Rods with 1.4 mm ends hook into this arm piece of a servo, which turns them through 180 degrees in whichever direction the owner needs, at a radius of 7 to 9 mm. It fits a 25-tooth plastic spline, 5.9 mm over the tips and 5.4 at the root, whose end is the datum and which runs 4 mm down from it; the servo's case comes up to 4.1 mm below the datum, and a 2.6 mm screw with a 5.2 x 1.2 head holds the piece on, its head no higher than 2 mm above the datum. Stall brings 0.80 N m, or 107 N on one rod, and owners pull the piece off by hand to refit it at another angle; yearly need is 200,000.

Since the rod may leave in any direction, the horn is a disc, 21 mm across and 2 thick. Twelve holes stand in four rows of three, at radii of 7.5 and 8.3 mm. The holes are 1.5 mm. One rod at stall presses 107 / (1.4 × 2) = 38 MPa on its hole, which glass-filled PA6 takes.

A hub 8.8 mm across reaches 3.7 mm down the spline and stops 0.4 mm above the case. Its wall outside the spline's tips is about 1.4 mm. The serration tapers, from 0.06 mm of play at the mouth to 0.03 of grip at the top. The screw draws it tight, and it still comes off by hand.

The screw's head sits in a 5.6 mm recess over a 0.8 mm floor and ends level with the disc. A ring groove with eight ribs thins the plastic over the hub. The part is injection moulded, parted at the disc's underside, with its gate on the rim.

The part in CadQuery (millimetres):

```python
"""Horn, about the spline's axis, with Z up, away from the case. The datum, the spline's end, is at Z = 44.6."""

from math import cos, radians, sin, tan
import cadquery as cq

DRAFT = 0.5
BLEND = 0.4
FIT = 0.06  # play a side at the serration's mouth
LEAD_IN, SMALL_LEAD_IN = 0.3, 0.2
GRIP = 0.03  # how far the horn's taper is drawn into the spline
SPLINE_TEETH, SPLINE_D, SPLINE_ROOT, SPLINE_Z = 25, 5.9, 5.4, (40.6, 44.6)  # Futaba 25T spline, nominally 6
HORN_D, HORN_T, HORN_HUB_D, HORN_LOW, HORN_TURN = 21, 2, 8.8, 40.9, 18
HORN_RECESS_D, HORN_FLOOR, HORN_GROOVE, HORN_GROOVE_DEPTH, HORN_RIBS, HORN_RIB_W = 5.6, 0.8, (6.8, 8.9), 0.8, 8, 0.8
LINK_D, LINK_R, LINK_PITCH = 1.5, 7.5, 3.5
HORN_CLEAR = 2.8


def lean(height):
    """How far a drafted wall leans over that height."""
    return height * tan(radians(DRAFT))


def level(z):
    return cq.Workplane("XY", origin=(0, 0, z))


def polar(radius, angle):
    return radius * cos(radians(angle)), radius * sin(radians(angle))


def turned(*outline):
    """A solid of revolution about Z through (radius, height) points."""
    return cq.Workplane("XZ").polyline(outline).close().revolve(360, (0, 0, 0), (0, 1, 0))


def peg(diameter, root, tip):
    """A drafted round boss or core pin from its root to its tip."""
    r = diameter / 2
    return turned((0, root), (r, root), (r - lean(abs(tip - root)), tip), (0, tip))


def spline(play=0.0):
    """The points of the 25-tooth serration in plan."""
    pitch = 360 / SPLINE_TEETH
    tooth = [(SPLINE_ROOT, -0.4), (SPLINE_D, -0.12), (SPLINE_D, 0.12), (SPLINE_ROOT, 0.4)]
    return [polar(d / 2 + play, (k + a) * pitch) for k in range(SPLINE_TEETH) for d, a in tooth]


low, top = SPLINE_Z[1], SPLINE_Z[1] + HORN_T
horn = peg(HORN_D, low, top).union(peg(HORN_HUB_D, low, HORN_LOW))
horn = horn.edges("%CIRCLE").filter(lambda e: abs(e.radius() - HORN_HUB_D / 2) < 0.01).fillet(2 * BLEND)
horn = horn.edges(">Z").fillet(0.15)

# Ring groove with its ribs, round the recess for the screw's head
horn = horn.cut(level(top).circle(HORN_GROOVE[1] / 2).circle(HORN_GROOVE[0] / 2).extrude(-HORN_GROOVE_DEPTH))
ribs = (
    level(top - HORN_GROOVE_DEPTH)
    .polarArray(sum(HORN_GROOVE) / 4, HORN_TURN, 360, HORN_RIBS)
    .rect((HORN_GROOVE[1] - HORN_GROOVE[0]) / 2 + 0.2, HORN_RIB_W)
    .extrude(HORN_GROOVE_DEPTH - LEAD_IN)
)
horn = horn.union(ribs)
horn = horn.cut(peg(HORN_RECESS_D, top, low + HORN_FLOOR))
horn = horn.cut(peg(HORN_CLEAR, low + HORN_FLOOR, low))

# The serration tapers, so that the screw draws it tight
serration = (
    level(HORN_LOW)
    .polyline(spline(FIT))
    .close()
    .workplane(offset=low - HORN_LOW)
    .polyline(spline(-GRIP))
    .close()
    .loft(ruled=True)
)
horn = horn.cut(serration)
horn = horn.cut(
    turned((0, HORN_LOW), (SPLINE_D / 2 + SMALL_LEAD_IN, HORN_LOW), (SPLINE_ROOT / 2 - 0.1, HORN_LOW + 0.5), (0, HORN_LOW + 0.5))
)

# Four rows of three link holes
for k in range(4):
    row = (
        level(low)
        .transformed(rotate=(0, 0, HORN_TURN + 90 * k))
        .center(LINK_R, 0)
        .rarray(1, LINK_PITCH, 1, 3)
        .circle(LINK_D / 2)
        .extrude(HORN_T)
    )
    horn = horn.cut(row)

result = horn
```
